A whip antenna, 605 mm long with a 24 mm foot and an M12 stud 14 mm long, has to stand on the lid of a robot's electronics bay. The lid is a 6 mm skin with a 14 mm hole and three M4 threads at 23 mm radius; connectors beside it rise 70 mm, so the antenna's foot should sit 90 to 110 mm above the lid, and its 5 mm cable must reach the bay without seeing daylight. Branches may pull with 50 N, 300 mm above the foot, the lid is hosed down, and 100 are needed a year.

A post with a flange, turned from one bar of 6061, answers this with no joint of its own between lid and antenna.

The post is 100 mm high, so the antenna's foot clears the connectors by 30 mm. It is 24 mm in diameter like the foot, with an 8 mm bore for the cable. At its root the branch's pull gives 50 N × 395 mm = 20 N m, which is about 15 MPa.

The top is threaded M12, 16 mm deep, so the 14 mm stud seats fully. The flange is 56 mm across and 5 mm thick, and spreads the load on the thin lid. The most loaded M4 then sees some 320 N. A 13.8 mm spigot, 4 mm long, centres the base in the lid's hole. It ends 2 mm above the skin's underside, but its bore holds a cable that hangs straight 3 mm clear of the hole's edge. The bore's own mouth is drawn sharp, and must be broken by 0.5 mm before the cable goes in. Sealant under the flange, and on the threads of the stud and the three M4 screws, which all lead into the bay, keeps water out.

The part in build123d (millimetres):

```python
"""Antenna base."""

import math
from functools import cache
from build123d import *

CLEAR = {3: 3.4, 4: 4.5, 5: 5.5, 6: 6.6, 8: 9, 10: 11, 12: 13.5}  # ISO 273 medium
CAP_HEAD = {3: 5.5, 4: 7, 5: 8.5, 6: 10, 8: 13, 10: 16, 12: 18}
ANTENNA_BASE_H = 100


def polar(r, angle, at=(0, 0)):
    return at[0] + r * math.cos(math.radians(angle)), at[1] + r * math.sin(math.radians(angle))


def circle_of(r, count, start=0, at=(0, 0)):
    return [polar(r, start + k * 360 / count, at) for k in range(count)]


def frame(origin, z, x=None):
    """A place whose z, and x if it is given, point as named."""
    return Plane(origin, x_dir=x or ((0, 1, 0) if abs(z[0]) > 0.9 else (1, 0, 0)), z_dir=z).location


def up(z):
    return frame((0, 0, z), (0, 0, 1))


def on(way, points):
    """Places at the given points, all looking the same way."""
    return [frame(p, way) for p in points]


def above(z, points):
    return on((0, 0, 1), [(x, y, z) for x, y in points])


def profile(*points):
    """Half section of a turned piece: (radius, z), with a third number for a chamfer at that corner."""
    line = []
    for before, p, after in zip(points[-1:] + points[:-1], points, points[1:] + points[:1]):
        here = Vector(p[0], p[1])
        line += [here + (Vector(q[0], q[1]) - here).normalized() * p[2] for q in (before, after)] if any(p[2:]) else [here]
    with BuildSketch(Plane.XZ) as section:
        with BuildLine():
            Polyline(*line, close=True)
        make_face()
    return section.sketch


def peg(places, d, length, mode=Mode.ADD):
    """Round bodies that reach from each place along its -z."""
    with Locations(*places):
        Cylinder(d / 2, length, align=(Align.CENTER, Align.CENTER, Align.MAX), mode=mode)


def bore(places, d, depth, lead_in=0):
    peg(places, d, depth, Mode.SUBTRACT)
    if lead_in:
        with Locations(*places):
            Cone(d / 2, d / 2 + lead_in, lead_in, align=(Align.CENTER, Align.CENTER, Align.MAX), mode=Mode.SUBTRACT)


def tapped(places, m, depth):
    bore(places, m, depth)


def clearance(places, m, depth, head=0):
    """Screw holes; head: the depth of a counterbore."""
    bore(places, CLEAR[m], depth)
    if head:
        bore(places, CAP_HEAD[m] + 1, head)


FOOT_SCREWS = circle_of(23, 3, 30)


@cache
def make_antenna_base():
    with BuildPart() as base:
        revolve(profile((4, -4), (6.9, -4, 0.5), (6.9, 0), (28, 0), (28, 5, 0.5), (12, 5), (12, ANTENNA_BASE_H, 1), (4, ANTENNA_BASE_H)), Axis.Z)
        tapped([up(ANTENNA_BASE_H)], 12, 16)
        clearance(above(5, FOOT_SCREWS), 4, 5)
    return base.part


result = make_antenna_base()
```
